- Closes the rear of a servo motor over its encoder, to IP65, and lets the encoder lead out.
- Datum: shaft axis, and the rear bracket's flat face.
- Bracket: 60 mm square with corners cut back to 20 mm from the centre lines. A tab on top, 16 mm wide, reaches 39.8 mm above the axis. M3 threads at (±17.7, ±17.7) run through into the motor; thread locker on their screws seals them.
- Gasket: flat nitrile, 1 mm thick, to be held at 0.75 mm.
- Lead cap: on top of the motor, ending 0.3 mm ahead of the face. It is 34 mm wide, narrows to 28.5 mm at its top and reaches 41.6 mm above the axis.
- Encoder: 39 mm round, with ears out to 25 mm left and right, reaching 17.7 mm behind the face.
- Lead: 6 mm, leaving rearward 33.6 mm above the axis. It carries a rubber bush, 8.7 × 3 mm, and a crimped ferrule of 7.2 mm that must take the pull.
- Room: 25 mm behind the face, 45 mm above the axis.
- Oil mist and splash, warm motor.
- 100,000 a year.

The lead leaves along the shaft, so every opening can be drawn in one direction. The cover is moulded in PBT-GF30 V0 without slides, with 1.6 mm walls and mostly 1° of draft. The glass-filled PBT stays stiff beside the warm motor and resists oil.

It follows the bracket's outline and ends 20.5 mm behind its face, 1.2 mm clear of the encoder inside. A hood on top, backed by the bracket's tab, encloses the lead's way in.

Four 6 mm stops round the screws stand 0.75 mm out and meet the bracket. Tightening therefore cannot crush the gasket past a quarter. The screw heads sink in wells 6.6 mm wide at the mouth and bear on 3 mm of plastic that is backed by metal.

The bush is pressed into a seat that narrows from 8.4 mm at its mouth to 8.2 mm at its floor, and so closes on the lead. Behind it the opening is 6.4 mm, too small for the ferrule, so a tug ends there and not at the wires.

CAD program (build123d, mm):

```python
"""Encoder cover. z runs forward along the shaft from 0 at the motor's mounting face, so the bracket's flat face lies at z = -58.5; y is up."""

from functools import cache
from build123d import *

FLANGE = 60
RELIEF, RELIEF_R, LOBE_R = 20, 6, 2.5
BRACKET_END = -58.5
MOTOR_END = -79
CORE_DRAFT = 3
MOULD_DRAFT = 1
CLEAR_M3 = 3.4
MOTOR_WALL = 1.6
COVER_EDGE_R = 1.5
GASKET_GAP = 0.75
COVER_STOP_D = 6
COVER_FRONT = BRACKET_END - GASKET_GAP
COVER_SCREWS = [(sx * 17.7, sy * 17.7) for sx in (1, -1) for sy in (1, -1)]
COVER_BOSS_D, COVER_WELL_D, COVER_SEAT = 9.4, 6.6, -61.5
COVER_DIMPLE, COVER_DIMPLE_Y = (0.5, 3, 2.5), -15  # deep, wide, long
CAP_W = 34  # the hood carries on the lead cap's shape
CAP_TOP_W = 28.5
CAP_SHOULDER = 4.3
HOOD_TOP, HOOD_END, SNOUT_D, SNOUT_END = 40.8, -64, 12, -70
ENCODER_LEAD_D, ENCODER_LEAD_Y, ENCODER_BUSH = 6, 33.6, (8.4, 3)
CUT = Mode.SUBTRACT


def rect(x0, x1, y0, y1, r=0):
    return polygon([(x0, y0, r), (x1, y0, r), (x1, y1, r), (x0, y1, r)])


def oblong(w, h, at=(0, 0), r=0):
    return rect(at[0] - w / 2, at[0] + w / 2, at[1] - h / 2, at[1] + h / 2, r)


def polygon(points):
    """A sketch through (x, y) or (x, y, corner radius)."""
    area = sum(p[0] * q[1] - p[1] * q[0] for p, q in zip(points, [*points[1:], points[0]]))
    with BuildSketch() as sketch:
        Polygon(*[p[:2] for p in (points if area > 0 else points[::-1])], align=None)
        for x, y, r in (p for p in points if len(p) > 2 and p[2]):
            fillet(sketch.vertices().sort_by_distance((x, y, 0))[0], r)
    return sketch.sketch


def discs(d, centres=((0, 0),)):
    with BuildSketch() as sketch:
        with Locations(*centres):
            Circle(d / 2)
    return sketch.sketch


def slot(a, b, w):
    with BuildSketch() as sketch:
        SlotCenterPoint(((a[0] + b[0]) / 2, (a[1] + b[1]) / 2), b, w)
    return sketch.sketch


def pad(sketch, z0, z1, draft=0, mode=Mode.ADD, plane=Plane.XY):
    """Extrudes the sketch from z0 to z1 of the plane; with draft it narrows on the way."""
    solids = [Solid.extrude(face, (0, 0, abs(z1 - z0))) for face in sketch.faces()]
    if draft:
        solids = [s.draft(s.faces().sort_by(Axis.Z)[1:-1], Plane.XY, draft) for s in solids]
    add([(s if z1 > z0 else s.mirror(Plane.XY)).moved(plane.location * Pos(0, 0, z0)) for s in solids], mode=mode)


def pocket(sketch, z0, z1, draft=0, plane=Plane.XY):
    pad(sketch, z0, z1, draft, CUT, plane)


@cache
def frame_outline():
    """The 60 square with its corners relieved for the mounting screws."""
    half = FLANGE / 2
    corner = [(half, RELIEF, LOBE_R), (RELIEF, RELIEF, RELIEF_R), (RELIEF, half, LOBE_R)]
    return polygon([(c * x - s * y, s * x + c * y, r) for c, s in ((1, 0), (0, 1), (-1, 0), (0, -1)) for x, y, r in corner])


def hood_outline(inset=0, foot=FLANGE / 2 - 1):
    shoulder = FLANGE / 2 + GASKET_GAP + CAP_SHOULDER
    side = [(CAP_W / 2 - inset, foot), (CAP_W / 2 - inset, shoulder - 0.2 * inset), (CAP_TOP_W / 2 - 0.7 * inset, HOOD_TOP - inset)]
    return polygon(side + [(-x, y) for x, y in side[::-1]])


def cover_wells():
    """Screw wells, open to the rear."""
    with BuildPart() as wells:
        pad(discs(COVER_WELL_D, COVER_SCREWS), MOTOR_END, COVER_SEAT, MOULD_DRAFT)
        pad(discs(CLEAR_M3, COVER_SCREWS), COVER_SEAT, BRACKET_END)
        pad(discs(ENCODER_LEAD_D + 0.4, [(0, ENCODER_LEAD_Y)]), SNOUT_END + MOTOR_WALL, SNOUT_END)
    return wells.part


def cover_room():
    with BuildPart() as room:
        pad(offset(frame_outline(), -MOTOR_WALL, mode=Mode.PRIVATE), COVER_FRONT, MOTOR_END + MOTOR_WALL, MOULD_DRAFT)
        channel = (0, ENCODER_LEAD_Y), (0, RELIEF)  # for the lead's cores; its wall seals against the bracket's tab
        pad(slot(*channel, ENCODER_BUSH[0]), COVER_FRONT, HOOD_END + MOTOR_WALL, MOULD_DRAFT / 2)
        pad(hood_outline(MOTOR_WALL, FLANGE / 2) - slot(*channel, SNOUT_D + 1.6), COVER_FRONT, HOOD_END + MOTOR_WALL, MOULD_DRAFT)  # blind pockets
        pad(discs(ENCODER_BUSH[0], [(0, ENCODER_LEAD_Y)]), COVER_FRONT, SNOUT_END + MOTOR_WALL, MOULD_DRAFT / 2)
        pocket(discs(COVER_BOSS_D + 0.4, COVER_SCREWS), MOTOR_END, COVER_FRONT, MOULD_DRAFT)
    return room.part


def cover_dimple():
    deep, wide, long = COVER_DIMPLE
    with BuildPart() as dimple:
        pad(oblong(2 * deep, wide, (FLANGE / 2, COVER_DIMPLE_Y)), COVER_FRONT, COVER_FRONT - long, MOULD_DRAFT)
    return dimple.part


with BuildPart() as cover:
    pad(frame_outline(), COVER_FRONT, MOTOR_END, MOULD_DRAFT)
    fillet(cover.faces().sort_by(Axis.Z)[0].edges(), COVER_EDGE_R)
    pad(hood_outline(), COVER_FRONT, HOOD_END, MOULD_DRAFT)
    pad(slot((0, ENCODER_LEAD_Y), (0, RELIEF), SNOUT_D), HOOD_END + 1, SNOUT_END, MOULD_DRAFT)  # takes the lead's bush
    add(cover_room(), mode=CUT)
    pad(discs(COVER_STOP_D, COVER_SCREWS), COVER_FRONT, BRACKET_END, CORE_DRAFT)
    add([cover_wells(), cover_dimple()], mode=CUT)

result = cover.part
```
